- Removable cover over the service opening of a robot's cable box, opened to change a cell or reach the plugs.
- Opening below: 100 × 176 mm, in a flat steel frame of 150 × 244 mm. Datum: its centre.
- M4 threads in the frame: x ±58 at y 0, ±48 and ±96; x ±20 at y ±96.
- Between them lies a 2 mm rubber gasket, to be squeezed to 1.7 mm all round.
- Earth: a 4 mm² lead from the box, on an M6 × 12 stud welded to the lid's underside at x 20, y -66. The box holds 400 V, and the gasket insulates the lid.
- Purge air below, up to 50 mbar; solvent vapour and water jets above, IP65.
- One per robot, 120 a year.

Air pressure is a minor load: 0.005 MPa over the whole lid is under 140 N. The gasket is what bends it. At roughly 1.7 MPa on a band 16 mm wide, it pushes up with 27 N on each millimetre between screws 48 mm apart.

In 4 mm steel that strip bows by about 0.02 mm, small against the 0.3 mm squeeze. In 2 mm sheet the bow would be eight times as much, about 0.17 mm, and half the squeeze would be lost midway between screws. So the lid is 4 mm S235.

It measures 132 × 208 mm with R8 corners and overlaps the opening by 16 mm on every side. The fourteen 4.5 mm holes run down the middle of that band, leaving gasket on both sides of each screw. It is a flat piece, so laser cutting finishes its shape. The earth stud is a bought piece and is not in the program; it is welded on after cutting, so that no hole for it passes through the purged wall.

The part in build123d (millimetres):

```python
"""Entry lid."""

import math
from collections import namedtuple
from build123d import *

Round = namedtuple("Round", "x y r")         # an outline runs round this circle (r < 0: a hollow)
Corner = namedtuple("Corner", "x y r")       # an outline turns at this point, rounded by r
Spot = namedtuple("Spot", "at out")          # a place on a face, and the way out of that face


def polar(radius, angle, centre=(0, 0)):
    return centre[0] + radius * math.cos(math.radians(angle)), centre[1] + radius * math.sin(math.radians(angle))


def plus(a, b):
    return a[0] + b[0], a[1] + b[1]


def turned(point, angle, centre=(0, 0)):
    return plus(polar(point[0], angle, centre), polar(point[1], angle + 90))


def circle(pcd, count, start=0, centre=(0, 0)):
    return [polar(pcd / 2, start + 360 * k / count, centre) for k in range(count)]


def grid(half_x, half_y, centre=(0, 0), angle=0):
    return [turned((sx * half_x, sy * half_y), angle, centre) for sx, sy in ((-1, -1), (1, -1), (1, 1), (-1, 1))]


def oblong(half_x, half_y, r, centre=(0, 0), angle=0):
    return [Corner(*p, r) for p in grid(half_x, half_y, centre, angle)]


def disc(d, centre=(0, 0)):
    return [Round(*centre, d / 2)]


def near(y, points):
    return [Spot((x, y, z), (0, -1, 0)) for x, z in points]


CLEAR = {3: 3.4, 4: 4.5, 5: 5.5, 6: 6.6, 8: 9, 10: 11, 12: 13.5, 16: 17.5}
HATCH = 330
HATCH_SEAT = 384
PORT_HALF = 99
PORT_MID = 65
DUCT_HALF = 157
DUCT_MID = 78
HATCH_POINTS = circle(358, 8, 22.5)
PORT_POINTS = grid(89, 43, (0, PORT_MID))
DUCT_POINTS = [(y, DUCT_MID + z) for y in (-144, -48, 48, 144) for z in (-62, 62)]
HATCH_DRAINS = circle(260, 2)
VALVE_STEM = 4
VALVE_PORTS = circle(14, 4)
DUCT_INSIDE = 132
GASKET, SQUEEZED, COVER = 2, 1.7, 3
ENTRY_PLATE, ENTRY_FLANGE, ENTRY_END, ENTRY_LENGTH, ENTRY_MID = 8, 7, 6, 150, 92
ENTRY_HALF, ENTRY_FLOOR, ENTRY_TOP, ENTRY_CORNER = 122, 34, 176, 6
ENTRY_OUTLINE = [*oblong(175, 89, 10, (0, ENTRY_MID))[:3], *[Corner(y, z, 10) for y, z in ((140, 181), (125, 196), (-125, 196), (-140, 181), (-175, 181))]]
ENTRY_GLANDS, TRUNK_GLAND = [(-8, 98), (-76, 76)], (60, 76)                     # their cap nuts are in the box, under its lid
ENTRY_POINTS = [(y, ENTRY_MID + z) for y in (-166, 166) for z in (-76, 0, 76)]
ENTRY_POINTS += [(y, z) for y in (-84, 0, 84) for z in (ENTRY_FLOOR - 12, ENTRY_TOP + 10)]
ENTRY_BOX = [Corner(-ENTRY_HALF, ENTRY_FLOOR, ENTRY_CORNER), Corner(ENTRY_HALF, ENTRY_FLOOR, ENTRY_CORNER), Corner(ENTRY_HALF, ENTRY_TOP, 1), Corner(-ENTRY_HALF, ENTRY_TOP, 1)]
ENTRY_WINDOW = oblong(116, 62, 10, (0, 102))
ENTRY_LID, ENTRY_OPENING = oblong(66, 104, 8), oblong(50, 88, 8)
ENTRY_LID_POINTS = [(x, 48 * k) for x in (-58, 58) for k in range(-2, 3)] + grid(20, 96)
RECEPTACLES, EXHAUST, SWITCH = [(-64, 130), (-24, 62), (32, 62)], (0, 142), (84, 62)
BOARD_AT = (66, 126)
BOARD_HOLES = grid(40, 28)
FORK_BOLT_Z = 268
FORK_POINTS = [(x, FORK_BOLT_Z) for x in (-90, -30, 30, 90)]
FORK_LENGTH = 254
FORK_TOP = 347
FORK_PLATE = 10
FORK_PLATE_FOOT = 250
COWL = 122
COWL_PCD = 110
STANDPIPE = 88.9
STANDPIPE_FLANGE = 5
STANDPIPE_PLAY = 0.4
STANDPIPE_HEAD = 102
STANDPIPE_EAR = 7
STANDPIPE_POINTS = circle(COWL_PCD, 4, 45)
COWL_POINTS = circle(COWL_PCD, 4, 75)
ARM_PLATE = (108, 82)
ARM_PLATE_POINTS = grid(47, 34)
STRAP_SCREWS = (0, 40)
STRAP_LENGTH = 114
STRAP_THICK = 6
CLIP_SCREW = -18
CRANK_BRACKET_POINTS = [(140, 125), (190, 150)]
CLAMP_AT = (71, 254)
CLAMP_ANGLE = -25
CLAMP_PLATE = 6
CLAMP_HOLES = (20, 19)
CLAMP_POINTS = grid(*CLAMP_HOLES, CLAMP_AT, CLAMP_ANGLE)
WRIST_RADIUS = 97
WRIST_TOP = -20
WRIST_ROOM = 154
WRIST_FOOT_POINTS = [(-89, -62), (-89, 0), (-89, 58), (-45, 74), (70, 54), (87, 6), (81, -34), (36, -81), (-30, -85)]
TAB_X, TAB_WIDTH, TAB_SCREWS = 196, 28, near(-WRIST_RADIUS, [(196, -34), (196, -60)])
SHEET = 2
RING = 10
RING_WIDTH = 14
LID = 4
LID_SCREW_INSET = 9
PLATE_LIP = 3
RIM_SCREW_Z = 16.5
SHELL_CORNER = 10                            # room for a motor housing's seal
SHOULDER_SHELL = [Round(-126, -120, SHELL_CORNER), Round(89, -120, SHELL_CORNER), Round(0, 0, 126)]
ELBOW_SHELL = [Round(18, -60, 105), Round(128, -44, 77), Round(0, 0, 124)]
WRIST_SHELL, WRIST_LENGTH = [Corner(-82, 61, SHELL_CORNER), Corner(-82, -72, SHELL_CORNER), Corner(72, -72, 24), Corner(72, 61, 30)], 126
SIDE_BOX = (92, 62)
HAT, HAT_Y, HAT_FLANGES, HAT_Z, HAT_SCREWS = (-56, 16), -122, (20, 30), 14, (-67, 36)      # beside the wrist housing
WRIST_FOOT = 5
WRIST_NEAR = -72
HAT_FLANGE = 3
HAT_FACE = WRIST_NEAR - SQUEEZED - HAT_FLANGE
WRIST_GLAND = (-20, -98)
MOTOR_GLAND_HOLE, WRIST_GLAND_HOLE = 40.5, 32.5


def tangent(a, b):
    """Heading of the straight that leaves circle a and meets circle b."""
    lean = (b.r - a.r) / math.hypot(b.x - a.x, b.y - a.y)
    return math.atan2(b.y - a.y, b.x - a.x) - math.asin(round(lean) if abs(abs(lean) - 1) < 1e-9 else lean)


def swing(before, after):
    return (after - before + math.pi) % math.tau - math.pi


def rounds(outline, closed=True):
    """An outline, counter-clockwise, as the circles that it runs round."""
    if len(outline) == 1:
        return list(outline)
    bare = [Round(c.x, c.y, 0) if isinstance(c, Corner) else c for c in outline]
    ways = [tangent(a, b) for a, b in zip(bare, bare[1:] + bare[:1])]
    found = []
    for k, c in enumerate(outline):
        if isinstance(c, Corner) and c.r and (closed or 0 < k < len(outline) - 1):
            turn = swing(ways[k - 1], ways[k])
            r, inward = math.copysign(c.r, turn), ways[k - 1] + turn / 2 + math.pi / 2
            found.append(Round(*polar(r / math.cos(turn / 2), math.degrees(inward), c), r))
        else:
            found.append(bare[k])
    return found


Run = namedtuple("Run", "start end centre r heading turn")      # a straight (turn 0) or an arc


def runs(outline, inset=0, closed=True):
    """The straights and arcs of an outline, moved to its left by inset."""
    circles = [Round(c.x, c.y, c.r - inset) for c in rounds(outline, closed)]
    on = lambda c, heading: polar(c.r, math.degrees(heading) - 90, c)
    if len(circles) == 1:
        return [Run(on(circles[0], a), on(circles[0], a + math.pi), circles[0][:2], circles[0].r, a, math.pi) for a in (0, math.pi)]
    pairs = list(zip(circles, circles[1:] + circles[:closed]))
    ways, found = [tangent(a, b) for a, b in pairs], []
    for k, (a, b) in enumerate(pairs):
        found.append(Run(on(a, ways[k]), on(b, ways[k]), None, 0, ways[k], 0))
        if closed or k < len(pairs) - 1:
            after = ways[(k + 1) % len(ways)]
            turn = (after - ways[k]) % math.tau if b.r > 0 else -((ways[k] - after) % math.tau)
            found.append(Run(on(b, ways[k]), on(b, after), b[:2], b.r, ways[k], turn))
    return found


def length_of(run):
    return run.r * run.turn if run.turn else math.dist(run.start, run.end)


def point_on(run, share):
    """Point and heading at that share of a run."""
    heading = run.heading + run.turn * share
    if run.turn:
        return polar(run.r, math.degrees(heading) - 90, run.centre), heading
    return polar(length_of(run) * share, math.degrees(heading), run.start), heading


def along(path, distance):
    distance %= sum(map(length_of, path))
    for run in path:
        if distance <= length_of(run) + 1e-9:
            return point_on(run, distance / length_of(run))
        distance -= length_of(run)


def edges_of(path, z=0):
    return [Edge.make_three_point_arc((*r.start, z), (*point_on(r, 0.5)[0], z), (*r.end, z)) if r.turn else Edge.make_line((*r.start, z), (*r.end, z))
            for r in path if length_of(r) > 1e-6]


def wire(outline, inset=0, z=0):
    if len(outline) == 1:
        return Wire([Edge.make_circle(outline[0].r - inset, Plane((outline[0].x, outline[0].y, z)))])
    return Wire(edges_of(runs(outline, inset), z))


def region(outline, inset=0):
    return Face(wire(outline, inset))


PORT_WINDOW, DUCT_WINDOW = oblong(78, 36, 14, (0, PORT_MID)), oblong(DUCT_INSIDE, 52, 14, (0, DUCT_MID))
WRIST_FOOT_OUTLINE = [Corner(-97, 1 - WRIST_RADIUS, 8), Round(0, 0, WRIST_RADIUS - 1), Round(45, 74, 10), Corner(-97, 84, 8)]
WRIST_LID_Z = WRIST_LENGTH + PLATE_LIP - RIM_SCREW_Z
HAT_LOW, HAT_TOP = near(WRIST_NEAR, [(x, z) for x in HAT_SCREWS for z in (24, 70)]), near(WRIST_NEAR, [(x, WRIST_LID_Z) for x in HAT_SCREWS])
WRIST_WINDOW = oblong(33, 26, 8, (sum(HAT) / 2, 76))


def lid_points(outline, count, first=0):
    path = runs(outline, LID_SCREW_INSET)
    return [along(path, first + k * sum(map(length_of, path)) / count)[0] for k in range(count)]


SHOULDER_LID = [Round(-124, -118, 12), Round(87, -118, 12), SHOULDER_SHELL[2]]
SHOULDER_LID_POINTS = [(-126 + 53.5 * k, -121) for k in range(5)] + [along(runs(SHOULDER_LID, LID_SCREW_INSET), 214 + 67.5 * k)[0] for k in range(1, 9)]
ELBOW_LID_POINTS = lid_points(ELBOW_SHELL, 12, 52)
Flat = namedtuple("Flat", "outline thick windows holes threads", defaults=((), (), ()))


def shrunk(outline, by):
    return [Round(c.x, c.y, c.r - by) for c in rounds(outline)]


SHOULDER_OPENING = [Round(-108, -104, 10), Round(74, -104, 10), Round(0, 0, 126 - SHEET - RING_WIDTH)]
ELBOW_OPENING = shrunk(ELBOW_SHELL, SHEET + RING_WIDTH)
SIDE_BOX_X = -75 - SIDE_BOX[0]
HAT_OUTLINE = [Corner(x, z, 2) for x, z in ((HAT[0] - HAT_FLANGES[0], HAT_Z), (HAT[1] + HAT_FLANGES[1], HAT_Z), (HAT[1] + HAT_FLANGES[1], WRIST_LENGTH), (HAT[0] - HAT_FLANGES[0], WRIST_LENGTH))]
HAT_END = oblong((HAT[1] - HAT[0]) / 2 - SHEET - 0.2, (HAT_FACE - HAT_Y) / 2 - 1.1, 2, (sum(HAT) / 2, (HAT_FACE + HAT_Y) / 2 + 1.1))
HAT_POINTS = [s.at[::2] for s in HAT_LOW + HAT_TOP]
FLATS = {
    "shoulder_ring": Flat(shrunk(SHOULDER_SHELL, SHEET + 0.2), RING, [SHOULDER_OPENING]),
    "shoulder_gasket": Flat(SHOULDER_SHELL, GASKET, [SHOULDER_OPENING], [(CLEAR[4], SHOULDER_LID_POINTS)]),
    "shoulder_lid": Flat(SHOULDER_SHELL, LID, holes=[(CLEAR[4], SHOULDER_LID_POINTS)]),
    "elbow_ring": Flat(shrunk(ELBOW_SHELL, SHEET + 0.2), RING, [ELBOW_OPENING]),
    "elbow_gasket": Flat(ELBOW_SHELL, GASKET, [ELBOW_OPENING], [(CLEAR[4], ELBOW_LID_POINTS)]),
    "elbow_lid": Flat(ELBOW_SHELL, LID, holes=[(CLEAR[4], ELBOW_LID_POINTS)]),
    "side_box_end": Flat(oblong(SIDE_BOX[0] / 2 - 1.1, SIDE_BOX[1] - SHEET - 0.2, 2, (SIDE_BOX_X + SIDE_BOX[0] / 2 + 1.1, 0)), SHEET),
    "wrist_foot": Flat(WRIST_FOOT_OUTLINE, WRIST_FOOT, [shrunk(WRIST_SHELL, SHEET + 1)], [(CLEAR[5], WRIST_FOOT_POINTS)]),
    "wrist_gasket": Flat(WRIST_FOOT_OUTLINE, GASKET, [disc(WRIST_ROOM)], [(CLEAR[5], WRIST_FOOT_POINTS)]),
    "wrist_box_floor": Flat(HAT_END, SHEET),
    "wrist_box_top": Flat(HAT_END, SHEET, holes=[(WRIST_GLAND_HOLE, [WRIST_GLAND])]),
    "wrist_box_flange": Flat(HAT_OUTLINE, HAT_FLANGE, [WRIST_WINDOW], [(CLEAR[4], HAT_POINTS)]),
    "wrist_box_gasket": Flat(HAT_OUTLINE, GASKET, [WRIST_WINDOW], [(CLEAR[4], HAT_POINTS)]),
    "wrist_tab": Flat(oblong(TAB_WIDTH / 2, 33, 2, (TAB_X, WRIST_TOP + HAT_Z - 33)), 3, holes=[(CLEAR[6], [s.at[::2] for s in TAB_SCREWS])]),
    "port_cover": Flat(oblong(PORT_HALF - 2, 51, 4, (0, PORT_MID)), COVER, holes=[(CLEAR[5], PORT_POINTS)]),
    "port_gasket": Flat(oblong(PORT_HALF - 2, 51, 4, (0, PORT_MID)), GASKET, [PORT_WINDOW], [(CLEAR[5], PORT_POINTS)]),
    "hatch": Flat(disc(HATCH_SEAT - 4), COVER, holes=[(CLEAR[6], HATCH_POINTS), (VALVE_STEM, [plus(at, p) for at in HATCH_DRAINS for p in [(0, 0), *VALVE_PORTS]])]),
    "hatch_gasket": Flat(disc(HATCH_SEAT - 4), GASKET, [disc(HATCH + 4)], [(CLEAR[6], HATCH_POINTS)]),
    "duct_gasket": Flat(oblong(DUCT_HALF - 3, 71, 6, (0, DUCT_MID)), GASKET, [DUCT_WINDOW], [(CLEAR[6], DUCT_POINTS)]),
    "entry_plate": Flat(ENTRY_OUTLINE, ENTRY_PLATE, (), [(CLEAR[6], DUCT_POINTS), (MOTOR_GLAND_HOLE, ENTRY_GLANDS), (50.5, [TRUNK_GLAND])], [(5, ENTRY_POINTS)]),
    "entry_top": Flat(oblong(ENTRY_LENGTH / 2, ENTRY_HALF, 1), RING, [ENTRY_OPENING]),
    "entry_gasket": Flat(ENTRY_LID, GASKET, [ENTRY_OPENING], [(CLEAR[4], ENTRY_LID_POINTS)]),
    "entry_lid": Flat(ENTRY_LID, LID, holes=[(CLEAR[4], ENTRY_LID_POINTS)]),
    "entry_flange": Flat(ENTRY_OUTLINE, ENTRY_FLANGE, [ENTRY_WINDOW], [(CLEAR[5], ENTRY_POINTS)]),
    "entry_end": Flat(ENTRY_BOX, ENTRY_END, holes=[(50.5, RECEPTACLES[:1]), (32.5, RECEPTACLES[1:2]), (25.5, RECEPTACLES[2:]), (16.5, [EXHAUST, SWITCH]),
                                                   (4.2, [plus(BOARD_AT, p) for p in BOARD_HOLES])]),
    "standpipe_gasket": Flat(disc(COWL), GASKET, [disc(STANDPIPE + STANDPIPE_PLAY)], [(CLEAR[4], STANDPIPE_POINTS)]),
    "standpipe_foot": Flat(disc(COWL), STANDPIPE_FLANGE, [disc(STANDPIPE + STANDPIPE_PLAY)], [(CLEAR[4], STANDPIPE_POINTS)]),
    "standpipe_head": Flat([c for p in COWL_POINTS for c in (Round(*p, STANDPIPE_EAR), *disc(STANDPIPE_HEAD))], STANDPIPE_FLANGE, [disc(STANDPIPE + STANDPIPE_PLAY)], threads=[(4, COWL_POINTS)]),
    "arm_plate": Flat(oblong(ARM_PLATE[0] / 2, ARM_PLATE[1] / 2, 3), SHEET, holes=[(CLEAR[4], ARM_PLATE_POINTS)]),
    "fork_plate": Flat(oblong(FORK_LENGTH / 2, (FORK_TOP - FORK_PLATE_FOOT) / 2, 4, (0, (FORK_TOP + FORK_PLATE_FOOT) / 2)), FORK_PLATE, holes=[(CLEAR[12], FORK_POINTS)]),
    "sheath_strap": Flat(oblong(STRAP_LENGTH / 2 + 11, 22, 5, (STRAP_LENGTH / 2, -6)), STRAP_THICK, holes=[(CLEAR[6], [(s, 0) for s in STRAP_SCREWS])], threads=[(6, [(STRAP_LENGTH, CLIP_SCREW)])]),
    "sheath_bracket": Flat([*[Round(*p, 16) for p in CRANK_BRACKET_POINTS], *[Round(*CLAMP_POINTS[k], 12) for k in (2, 3, 0)]], CLAMP_PLATE,
                           holes=[(CLEAR[8], CRANK_BRACKET_POINTS), (CLEAR[6], CLAMP_POINTS)]),
}
f = FLATS["entry_lid"]

with BuildPart() as part:
    with BuildSketch():
        add(region(f.outline))
        for window in f.windows:
            add(region(window), mode=Mode.SUBTRACT)
        for d, points in (*f.holes, *f.threads):
            with Locations(*points):
                Circle(d / 2, mode=Mode.SUBTRACT)
    extrude(amount=f.thick)

result = part.part
```
